This part stands on the floor under a heavy robot arm and carries the reducer that turns it. Heights are from the floor, radii from the turning axis.

- Floor: twelve M20 anchors at radius 778, in groups at 45°, 135°, 225° and 315°, 6° apart.
- Reducer: flange ⌀960 resting at height 250, spigot ⌀819.6 reaching down to 120, 24 M20 screws on an 890 circle.
- Load: 150 kN of weight and 240 kN m of tilt.
- Overrun stop: two cups ⌀45 × 60 at radius 640, height 284, one on each side of the rear centre line, push sideways with up to 260 kN.
- The stop dog sweeps radius 612 to 667 above height 262; only the cups' support may stand there, within 3° of the rear.
- Three lids, 270 × 195, centred at height 112: left, right and rear. Cables run from the rear lid to the centre, through a clamp that two M8 screws, 136 apart, hold up against the underside of the reducer's seat, about 450 behind the axis.
- Dust and splashes. 40 a year.

The tilt has to travel from a 890 mm screw circle out to anchors at radius 778, with room for cables beneath the reducer. A hollow cone does this, and at 40 a year it is a sand casting in ductile iron.

The cone's wall is about 43 mm thick and widens from radius 575 at the top to 692 at the foot. Eight ribs, 32 mm thick, tie it to the reducer's seat. The seat is milled at height 250, with an ⌀820 bore for the spigot. The cable clamp's two M8 holes lie 460 mm behind the axis, which leaves 7 mm of iron between them and the nearest two of the reducer's M20 threads. At 450 they would break into those threads: their centres would be 13.3 mm apart, and their radii add up to 14.

The foot's underside stays 6 mm off the floor. Only four milled pads under the anchor groups touch it, so the base can't rock on a rough cast face. Left open, the 6 mm gap between the pads would let dust and splashes in to the cables. A strip of closed-cell sponge rubber, 20 mm wide and 10 mm thick, shuts it. The strip is glued to the foot's underside all the way round at radius 695, just inside the pads, before the base is set down, since it can't be pushed into the gap afterwards. The base squeezes it to 6 mm.

Three boxes grow out of the cone for the lids. On the rear one, a block only 6° wide rises to height 306 and takes the cups on its two flanks, so the dog has the rest of the circle free. A core reaches up under it to height 232, which keeps the lump of iron smaller.

The model, in FreeCAD:

```python
"""Base."""

import math
import FreeCAD as App
import Part
from FreeCAD import Vector


def pos(x, y, z=0):
    return App.Placement(Vector(x, y, z), App.Rotation())


def up(z):
    return pos(0, 0, z)


def spin(angle):
    return App.Placement(Vector(0, 0, 0), App.Rotation(Vector(0, 0, 1), angle))


TOP = App.Placement()
BOTTOM = App.Placement(Vector(0, 0, 0), App.Rotation(Vector(1, 0, 0), 180))
RIGHT = App.Placement(Vector(0, 0, 0), App.Rotation(Vector(1, 0, 0), 90))
LEFT = spin(180) * RIGHT
BACK = spin(-90) * RIGHT
THREADS = {8: 1.25, 10: 1.5, 20: 2.5}  # pitches
STOCK = 4  # on the faces of castings that are machined
LEAD_IN = 1


def polar(radius, angle):
    return radius * math.cos(math.radians(angle)), radius * math.sin(math.radians(angle))


def ring(radius, count, start=0):
    """Evenly spaced points on a circle."""
    return [polar(radius, start + 360 * k / count) for k in range(count)]


def grid(xs, ys):
    return [(x, y) for x in xs for y in ys]


FOOT_SIDE, FOOT_RADIUS, FOOT_LIFT, FOOT_TOP = 1500, 832, 6, 54  # a strip of sponge rubber, glued on at radius 695, seals the lift
BASE_TOP = 310
J1_SEAT = 250
J1_PILOT = 410
BASE_CONE = [(610, FOOT_LIFT), (692, FOOT_LIFT), (692, FOOT_TOP), (575, BASE_TOP, 6), (529, BASE_TOP), (525, BASE_TOP - 4), (525, J1_SEAT), (519, J1_SEAT - 6), (490, J1_SEAT - 6),
             (485, J1_SEAT + STOCK), (J1_PILOT - STOCK, J1_SEAT + STOCK), (J1_PILOT - STOCK, 200), (490, 200), (570, 216, 10), (645, FOOT_TOP, 10), (610, FOOT_TOP)]
BASE_RIB = [(420, 225), (578, 225), (655, 40), (615, 40), (420, 150)]
FOOT_ANGLES = (45, 135, 225, 315)
ANCHOR_SPOTS = [polar(778, a + b) for a in FOOT_ANGLES for b in (-6, 0, 6)]
SIDE_BOX, REAR_BOX, BOX_WIDTH, BOX_TOP, BOX_MIDDLE = 786, 766, 280, 215, 112
BOX_FACES = [up(BOX_MIDDLE) * RIGHT * up(SIDE_BOX), up(BOX_MIDDLE) * LEFT * up(SIDE_BOX), up(BOX_MIDDLE) * BACK * up(REAR_BOX)]
BOX_WINDOW = (220, 150)
LID_SPOTS = grid([-123, 123], [-85, 85])
CLAMP_SPOTS = grid([0], [-100 / 2 - 18, 100 / 2 + 18])
BASE_CLAMP = pos(-460, 0, 200) * BOTTOM  # far enough out for its threads to clear those of the reducer's screws
DOG_RADII = (612, 667)
SIDE_BLOCK_TOP = 303
STOP_BLOCK_ANGLE, STOP_BLOCK_TOP = 3, 306
CUP_RADIUS = 640
CUP_Z = 284
CUPS = [spin(180 + s * STOP_BLOCK_ANGLE) * pos(CUP_RADIUS, 0, CUP_Z) * side for s, side in ((-1, RIGHT), (1, LEFT))]
BLOCK_CORES = {90: (548, 580, 80, 273), 180: (548, 600, 45, 232), 270: (548, 580, 80, 273)}  # under the blocks on the base: from, to, half width and top


def placed(shape, at):
    return shape.transformed(at.toMatrix())


def outline(points):
    """A closed wire through the points; a third number rounds that corner."""
    corners, edges = [], []
    for before, here, after in zip(points[-1:] + points[:-1], points, points[1:] + points[:1]):
        p = Vector(here[0], here[1], 0)
        if len(here) == 2:
            corners.append([p])
            continue
        a = (Vector(before[0], before[1], 0) - p).normalize()
        b = (Vector(after[0], after[1], 0) - p).normalize()
        radius, half = here[2], a.getAngle(b) / 2
        run = radius / math.tan(half)
        corners.append([p + a * run, p + (a + b).normalize() * (radius / math.sin(half) - radius), p + b * run])
    for corner, following in zip(corners, corners[1:] + corners[:1]):
        if len(corner) == 3:
            edges.append(Part.Arc(*corner).toShape())
        edges.append(Part.LineSegment(corner[-1], following[0]).toShape())
    return Part.Wire(edges)


def box(xs, ys, corner=0):
    return [(xs[i], ys[j], corner)[:3 if corner else 2] for i, j in ((0, 0), (1, 0), (1, 1), (0, 1))]


def centred(width, height, corner=0):
    return box((-width / 2, width / 2), (-height / 2, height / 2), corner)


def block(shape, at, z0, z1):
    return placed(Part.Face(outline(shape)).extrude(Vector(0, 0, z1 - z0)), at * up(z0))


def round_body(profile, angle=360):
    """Revolves a profile (radius, z) about z."""
    return placed(Part.Face(outline(profile)), RIGHT).revolve(Vector(0, 0, 0), Vector(0, 0, 1), angle)


def tube(inner, outer, z0, z1):
    return [(inner, z0), (outer, z0), (outer, z1), (inner, z1)]


def sector(inner, outer, start, end, z0, z1):
    return placed(round_body(tube(inner, outer, z0, z1), end - start), spin(start))


def tapped(at, spots, m, reach):
    """Tapped holes that run down from the frame, for screws that reach so far into them."""
    pitch = THREADS[m]
    r, thread = (m - pitch) / 2, reach + 2 * pitch
    depth = thread + 3 * pitch
    body = round_body([(0, 0.5), (m / 2, 0.5), (m / 2, -thread), (r, -thread), (r, -depth), (0, -depth - 0.6 * r)])
    return [placed(body, at * pos(*s)) for s in spots]


def clear(at, spots, d, depth, sunk, bore):
    """Clearance holes that run down from the frame; a counterbore rises so far above."""
    r = d / 2
    body = round_body([(0, sunk + 1), (bore / 2, sunk + 1), (bore / 2, 0), (r, 0), (r, -depth), (0, -depth - 0.6 * r)])
    return [placed(body, at * pos(*s)) for s in spots]


def base_casting():
    height = FOOT_TOP - FOOT_LIFT
    foot = Part.makeBox(FOOT_SIDE, FOOT_SIDE, height, Vector(-FOOT_SIDE / 2, -FOOT_SIDE / 2, FOOT_LIFT))
    foot = foot.common(Part.makeCylinder(FOOT_RADIUS, height, Vector(0, 0, FOOT_LIFT)))
    foot = foot.cut(Part.makeCylinder(620, height, Vector(0, 0, FOOT_LIFT)))
    foot = foot.cut(block(centred(50, 220, 12), pos(FOOT_SIDE / 2, 0), FOOT_LIFT, FOOT_TOP))

    buttress = block(box((635, 712), (-165, 165), 30), TOP, FOOT_TOP - 30, 135)
    buttress = buttress.makeFillet(22, [e for e in buttress.Edges if e.BoundBox.ZLength < 1])
    pieces = []
    for angle in FOOT_ANGLES:  # a pad under each group of anchors, and a buttress behind it
        pieces.append(sector(712, FOOT_RADIUS - 6, angle - 9.5, angle + 9.5, -STOCK, FOOT_LIFT + 1))
        pieces.append(placed(buttress, spin(angle)))
    pieces.append(placed(round_body(BASE_CONE), spin(22.5)))  # its seam lies in a rib
    part = foot.multiFuse(pieces).removeSplitter()
    part = part.cut([block(box((560, 665), (-135, 135), 20), spin(a), -10, 95) for a in FOOT_ANGLES])

    pieces = [block(BASE_RIB, spin(22.5 + 45 * k) * RIGHT, -16, 16) for k in range(8)]
    pieces.append(sector(550, DOG_RADII[1] + 8, 180 - STOP_BLOCK_ANGLE, 180 + STOP_BLOCK_ANGLE, BOX_TOP, STOP_BLOCK_TOP))
    pieces += [sector(550, DOG_RADII[0] - 8, a - 10, a + 10, BOX_TOP + 20, SIDE_BLOCK_TOP) for a in (90, 270)]
    part = part.multiFuse(pieces).removeSplitter()

    half = (BOX_TOP - FOOT_LIFT) / 2 - 2
    for face in BOX_FACES:
        ends = [placed(outline(box((-BOX_WIDTH / 2 - e, BOX_WIDTH / 2 + e), (-half, half + 1.5 * e), 10)), face * up(z))
                for z, e in ((STOCK, 0), (-215, 32))]
        part = part.fuse(Part.makeLoft(ends, True, True)).removeSplitter()
        part = part.cut(block(centred(*BOX_WINDOW, 20), face, -240, 10))
    return part.cut([block(box((near, far), (-wide, wide), 15), spin(a), BOX_MIDDLE, top)
                     for a, (near, far, wide, top) in BLOCK_CORES.items()])


blank = base_casting()

cuts = [round_body(tube(J1_PILOT - STOCK, 488, J1_SEAT, J1_SEAT + STOCK + 0.5)),
        round_body([(J1_PILOT - STOCK, 199), (J1_PILOT, 199), (J1_PILOT, J1_SEAT - LEAD_IN),
                    (J1_PILOT + LEAD_IN + 0.5, J1_SEAT + 0.5), (J1_PILOT - STOCK, J1_SEAT + 0.5)])]
cuts += [block(box((700, 840), (-150, 150)), BOTTOM * spin(a), 0, STOCK + 0.5) for a in FOOT_ANGLES]
cuts += [block(box((-145, 145), (-110, 110)), f, 0, STOCK + 0.5) for f in BOX_FACES]

holes = tapped(up(J1_SEAT), ring(445, 24, 7.5), 20, 90 - (BASE_TOP - J1_SEAT))
holes += clear(up(FOOT_TOP - STOCK), ANCHOR_SPOTS, 22, FOOT_TOP - STOCK + 1, STOCK, 33)
for f in BOX_FACES:
    holes += tapped(f, LID_SPOTS, 8, 15)
holes += tapped(BASE_CLAMP, CLAMP_SPOTS, 8, 14)
for at in CUPS:
    holes += tapped(at, [(0, 0)], 10, 15)

part = blank
for cut in cuts:
    part = part.cut(cut)
part = part.cut(holes)

result = part.removeSplitter()
Part.show(result)
```
